- Stiffens the upright plate that carries a track's drive motor, by tying it to a cross tube behind it.
- Datum: the corner where the plate's outboard face meets the tube's front face, at right angles. The tube's face is 80 mm high and runs 176 mm outboard from there.
- Two of these parts lie flat in each corner, centred 24 mm above and below the tube's axis.
- The sprocket's axis is 272 mm ahead of the tube and 30 mm below the tube's own axis. The sprocket sweeps a radius of 165 mm between 107 and 133 mm outboard of the plate.
- The motor's nose, 54 mm in radius, stands 65 mm out of the plate on the same axis.
- With a stone in the track, the sprocket is pulled toward the tube with 43 kN, 120 mm outboard of the plate's face.
- Plate and tube are S355. Yearly need: 600.

The pull runs parallel to the plate and bends it equally along its whole length, so the rib should start close behind the motor and be as deep as the sprocket allows. It is laser-cut from 8 mm S355, tumbled and welded along both legs.

One leg runs 187 mm along the plate and ends 85 mm from the sprocket's axis, 31 mm clear of the motor's nose. The other runs 160 mm along the tube's face.

The long edge slopes because the sprocket is in the way. From a 30 mm nose it widens to the full 160 mm, and passes the sprocket's nearest corner with about 12 mm to spare. The nose and a 20 mm heel end square, which gives the welds solid metal at their ends instead of a feather edge.

The model, in CadQuery:

```python
"""Motor rib. Its corner lies where the motor plate meets the tube."""

import cadquery as cq

BEAM = 80
CROSS = 100
FRONT_Y = 322
MOTOR_U = 145
PLATE_T = 25  # ahead of the ribs, the plate alone bears the track's pull on the overhung sprocket
PLATE_L = FRONT_Y - CROSS / 2
RIB_T = 8
RIB_NOSE = 30
RIB_START_Y = 85
RIB_HEEL = 20

width, length = MOTOR_U - PLATE_T + BEAM / 2, PLATE_L - RIB_START_Y
rib = (
    cq.Workplane("XY")
    .polyline([(0, 0), (0, -length), (RIB_NOSE, -length), (width, -RIB_HEEL), (width, 0)])
    .close()
    .extrude(RIB_T / 2, both=True)
)

result = rib
```
